A bee that lands on a slim rod sets off our trap with its own weight, 1 mN. This part guides the rod near its top, and any sticking here spoils the trigger.

The rod is nylon, 2.0 in diameter, and slides vertically by 6.0 in all. A second guide sits 12.7 below this one. The support is a printed boss, 5.0 across and 1.6 high, with a 3.4 bore. It may stand up to 1.1° out of level. At the top of its travel, a plate on the rod comes to rest against the boss's underside, so nothing may stick out there. Above the boss there is free room.

Side loads are a few millinewtons. The trap stands indoors with live bees, so it runs dry. Yearly need: five.

Friction decides this part, and it has to run dry, so it is PTFE, turned from bar.

The body is 3.44 across for a press fit in the 3.4 bore. It is 1.6 long and ends flush with the boss's underside, where the plate lands. A flange above, 4.2 across and 0.4 thick, sets its depth.

The bore is turned to 2.05, and pressing closes it to about 0.03 of play. Over the full length of 2.0, that play would allow a tilt of only 0.9°, and a boss 1.1° out of level would pinch the rod. So only the upper 0.8 bears; below it the bore is opened to 2.3. The short land allows 0.03 / 0.8, or about 2°.

Such a short land would guide poorly by itself. Here the second guide, 12.7 lower, keeps the rod upright.

The part in CadQuery (millimetres):

```python
"""Guide bush."""

import cadquery as cq

PRESS = 0.04
BUSH_BOSS_H = 1.6
PISTIL_D = 2
FLANGE_T, RELIEF, BUSH_EDGE = 0.4, 0.25, 0.15
GUIDE_BUSH = (PISTIL_D + 0.05, 3.4, BUSH_BOSS_H, 4.2, 0.8)


def flanged_bush(bore, seat, length, flange, land):
    """The flange's shoulder lies on z = 0 and the body points down; it is relieved below its land."""
    mouth = bore + RELIEF
    bush = (
        cq.Workplane("XY")
        .circle(flange / 2)
        .extrude(FLANGE_T)
        .faces("<Z")
        .workplane()
        .circle((seat + PRESS) / 2)
        .extrude(length)
        .faces("<Z")
        .edges()
        .chamfer(BUSH_EDGE)
    )
    below = bush.faces("<Z").workplane()
    if land:
        return below.hole(bore).faces("<Z").workplane().hole(mouth, length + FLANGE_T - land)
    return below.cskHole(bore, bore + 2 * BUSH_EDGE, 90)


result = flanged_bush(*GUIDE_BUSH)
```
